Design the moving half of a prosthetic knee, which joins the thigh socket to the shank. From the knee axis, x forward:

- A 12 mm axle turns with it, between bearing flanges 42 mm apart.
- The brake's eye, 10 wide and 23 across, hangs on a 10 mm pin at x -25.5, z 7.5, and pushes up with at most 9.05 kN, or 240 N m. The pin's head, 15 across and 1.5 high, is sunk in the outer side (-y), and its M6 countersunk screw, 13.4 across the head, in the inner.
- A stop block 34 wide sits below, at z -1.5, on two M3 screws at x -19, y ±11; a squat loads it with 490 N m.
- At full extension the head lands on soft pads at x 22.5, z 0, and one degree later on a flat face at z -0.4.
- The socket's cup seats on a 25 mm radius dome centred on the axis. Its four M8 screws grip a pyramid 16 across at z 32.5, undercut 14°.

Used wet outdoors, it should be light; 1,500 yearly.

Wet use, low mass and 490 N m through a small pyramid lead to grade 5 titanium. It is forged near to shape to save metal, then milled and reamed.

The pyramid's flats run out on 3 mm radii into an 18.4 mm neck. The socket's screws press with 490,000/32.5 = 15.1 kN, 8.3 mm above it: 15,100 x 8.3/(π x 18.4³/32) = 205 MPa, before the stress peak at its fillet, against about 830 at yield. An M5 thread down the pyramid's centre takes the screw that locks the axle, so no side hole is needed.

The head is 41.6 mm wide, which leaves 0.2 mm at each bearing flange. Its rear narrows to two lugs, 34 over all, with a 10.8 mm slot for the eye. 

Pockets from both sides leave a 9 mm web and a full hub round the axle. Their 2.2 mm corners suit a 4 mm cutter. The nose's underside slopes by one degree, so it lies flat on the frame once the pads have given.

The part in build123d (millimetres):

```python
"""Knee head."""

import math
from collections import namedtuple
from build123d import *

Bore = namedtuple("Bore", "at along d depth pitch lead_in", defaults=(0, 0))  # tapped if it has a pitch
UP = (0, 0, 1)
DOWN = (0, 0, -1)
INWARD = (0, 1, 0)
OUTWARD = (0, -1, 0)
SIDES = (-1, 1)
TAP_ROOM = 2.5  # pitches of core hole past a thread
PIN_X, PIN_Z = -25.5, 7.5  # upper damper pin, from the knee axis
DOME_R = 25
PYRAMID_D, PYRAMID_TOP, NECK_D, NECK_FILLET = 20, 36.5, 18.4, 1.5
PYRAMID_FLATS, PYRAMID_GRIP_Z, UNDERCUT = 16, 32.5, 14  # across the flats where the set screws bear
FLAT_FOOT, FLAT_FILLET = 28.5, 3  # each flat runs out into the neck on this radius
dome = lambda d: math.sqrt(DOME_R ** 2 - d * d / 4)
NECK_ROOT_D = (NECK_D + 2 * NECK_FILLET) * DOME_R / (DOME_R + NECK_FILLET)
PYRAMID_HEAD = [(NECK_ROOT_D, dome(NECK_ROOT_D), DOME_R), (NECK_D, dome(NECK_ROOT_D) * (1 + NECK_FILLET / DOME_R), -NECK_FILLET), (NECK_D, 27), (PYRAMID_D, 32), (PYRAMID_D, 35.8), (18.6, PYRAMID_TOP)]
PYRAMID_HOLES = [Bore((0, 0, PYRAMID_TOP), DOWN, 5, 33.5, 0.8), Bore((0, 0, PYRAMID_TOP), DOWN, 5.5, 23)]
HEAD_W, HEAD_TOP, HEAD_DOME_D, HUB_R, LUG_R, LUGS_W, HEAD_EDGE = 41.6, 17.5, 38, 10, 12, 34, 2.8
WAIST_X, WAIST_R = -17.6, 5  # where the lugs widen into the head
NOSE_X, NOSE_R, HEAD_FILLET = 29, 15, 3.2
ANVIL_Z, OVERTRAVEL = -0.4, 1  # the bumpers give for one degree, by 7 % at under 3 MPa; then the nose lies flat on the frame's anvil
HEAD_POCKET_R, HEAD_WEB = 2.2, 9
HEAD_POCKET = [(-9, 3, 0), (26.4, 3, HEAD_POCKET_R), (23.5, 14.5, 11), (-9, 14.5, HEAD_POCKET_R)]  # hollows it from both sides
STOP_SEAT = -1.5
EYE_W = 10
EYE_R = 11.5
FORK_W, FORK_R, FORK_FILLET = EYE_W + 0.8, EYE_R + 1.5, 2
AXLE_D = 12
PIN_D = 10
PIN_HEAD_D = 15
PIN_HEAD_H = 1.5
HEAD_SIDE_HOLES = [Bore((0, -HEAD_W / 2, 0), INWARD, AXLE_D, HEAD_W), Bore((PIN_X, -LUGS_W / 2, PIN_Z), INWARD, PIN_D, LUGS_W)]
PIN_RECESS = Bore((PIN_X, -LUGS_W / 2, PIN_Z), INWARD, PIN_HEAD_D + 0.3, PIN_HEAD_H)
PIN_SINK_D = 13.4
STOP_HOLES = [Bore((-19, s * 11, STOP_SEAT), UP, 3, 4.5, 0.5) for s in SIDES]


def facing(at, direction):
    """A place whose z points along direction."""
    return Location(Plane(at, z_dir=direction))


def outline(corners, plane=Plane.XY, grow=0):
    with BuildSketch(plane) as sketch:
        with BuildLine():
            Polyline(*(c[:2] for c in corners), close=True)
        make_face()
        for u, v, radius in corners:
            if radius:
                fillet(sketch.vertices().sort_by_distance((u, v, 0))[0], radius)
        if grow:
            offset(amount=grow)
    return sketch.sketch


def half_section(outside, inside=(), grooves=()):
    inside = inside or [(0, outside[0][1]), (0, outside[-1][1])]
    point = lambda p: (p[0] / 2, p[1])
    with BuildSketch(Plane.XZ) as sketch:
        with BuildLine():
            for side in (outside, inside):
                for a, b in zip(side, side[1:]):
                    RadiusArc(point(a), point(b), -b[2]) if len(b) > 2 else Line(point(a), point(b))
            Line(point(outside[0]), point(inside[0]))
            Line(point(outside[-1]), point(inside[-1]))
        make_face()
        for d, z0, z1 in grooves:
            with Locations((d / 2, z0)):
                Rectangle(d, z1 - z0, align=Align.MIN, mode=Mode.SUBTRACT)
    return sketch.sketch


def drilled(*bores):
    """The room that holes take: threads at their major diameter, with the core hole beyond."""
    rooms = []
    for at, along, d, depth, pitch, lead_in in bores:
        start = [(d + 2 * lead_in, 0), (d, lead_in)] if lead_in else [(d, 0)]
        core = [(d - pitch, depth), (d - pitch, depth + TAP_ROOM * pitch)] if pitch else []
        with BuildPart() as room:
            revolve(half_section([*start, (d, depth), *core]), Axis.Z)
        rooms.append(facing(at, along) * room.part)
    return rooms


def turned(outside, inside=(), grooves=(), holes=()):
    with BuildPart() as piece:
        revolve(half_section(outside, inside, grooves), Axis.Z)
        for room in drilled(*holes):
            add(room, mode=Mode.SUBTRACT)
    return piece.part


def round_pyramid():
    """What the four undercut flats take from a round head."""
    flat = lambda z: (PYRAMID_FLATS / 2 + (z - PYRAMID_GRIP_Z) * math.tan(math.radians(UNDERCUT)), z)
    with BuildPart() as waste:
        with BuildSketch(*(Plane.XZ.rotated((0, 0, 90 * k)) for k in range(4))):
            with BuildLine():
                face = Line(flat(PYRAMID_TOP), flat(FLAT_FOOT))
                root = JernArc(face @ 1, face % 1, FLAT_FILLET, 90 + UNDERCUT)
                Polyline(root @ 1, (PYRAMID_FLATS, (root @ 1).Y), (PYRAMID_FLATS, PYRAMID_TOP), face @ 0)
            make_face()
        extrude(amount=PYRAMID_FLATS, both=True)
    return waste.part


def under_nose(x):
    return x, ANVIL_Z + x * math.tan(math.radians(OVERTRAVEL))


def head_profile():
    rear = PIN_X - LUG_R
    with BuildSketch(Plane.XZ) as profile:
        with Locations((PIN_X, PIN_Z)):
            Circle(LUG_R)
            Rectangle(3 * LUG_R, 2 * LUG_R, align=(Align.CENTER, Align.MAX), mode=Mode.SUBTRACT)
        add(outline([(rear, STOP_SEAT, 0), (0, STOP_SEAT, 0), (*under_nose(0), 0), (*under_nose(NOSE_X), 1), (NOSE_X, HEAD_TOP, NOSE_R), (PIN_X, HEAD_TOP, 0), (rear, PIN_Z, 0)]))
        Circle(HUB_R)
        corners = [(-HUB_R, STOP_SEAT), (HUB_R, 0), (PIN_X + LUG_R / 2, HEAD_TOP)]
        fillet([profile.vertices().sort_by_distance((*c, 0))[0] for c in corners], HEAD_FILLET)
    return profile.sketch


def head_waist(side):
    return [(-50, side * LUGS_W / 2, 0), (WAIST_X + WAIST_R, side * LUGS_W / 2, WAIST_R), (WAIST_X + WAIST_R, side * 32, 0), (-50, side * 32, 0)]


def head_pocket(side):
    with BuildSketch(Plane.XZ.offset(-side * HEAD_WEB / 2)) as pocket:
        add(outline(HEAD_POCKET))
        Circle(HUB_R, mode=Mode.SUBTRACT)
        fillet([pocket.vertices().sort_by_distance((s * HUB_R, 0, 0))[0] for s in SIDES], HEAD_POCKET_R)
    with BuildPart() as room:
        extrude(pocket.sketch, HEAD_W / 2, dir=(0, side, 0))
        fillet(room.faces().sort_by(Axis((0, 0, 0), (0, side, 0)))[0].edges(), 1)
    return room.part


def head_fork():
    """The room of the rod eye between the lugs."""
    end, top = PIN_X + FORK_R, PIN_Z + FORK_R
    with BuildPart() as fork:
        extrude(outline([(-70, -HUB_R, 0), (end, -HUB_R, 0), (end, top, FORK_R), (-70, top, 0)], Plane.XZ), FORK_W / 2, both=True)
        fillet(fork.edges().filter_by(lambda e: abs(e.center().Y) > 1 and e.center().X > -60 and e.center().Z > 1 - HUB_R), FORK_FILLET)
    return fork.part


with BuildPart() as head:
    extrude(head_profile(), HEAD_W / 2, both=True)
    for s in SIDES:
        extrude(outline(head_waist(s)), 30, both=True, mode=Mode.SUBTRACT)
    fillet(head.edges().filter_by(Axis.Y, reverse=True).filter_by(lambda e: e.center().X < WAIST_X + WAIST_R - 0.5 and e.center().Z > 0), HEAD_EDGE)
    add(turned([(HEAD_DOME_D, dome(HEAD_DOME_D)), *PYRAMID_HEAD]))
    for room in (round_pyramid(), head_fork(), *map(head_pocket, SIDES)):
        add(room, mode=Mode.SUBTRACT)
    for room in drilled(*HEAD_SIDE_HOLES, PIN_RECESS, *PYRAMID_HOLES, *STOP_HOLES, Bore((PIN_X, LUGS_W / 2, PIN_Z), OUTWARD, PIN_D, 3, 0, (PIN_SINK_D - PIN_D) / 2)):
        add(room, mode=Mode.SUBTRACT)

result = head.part
```
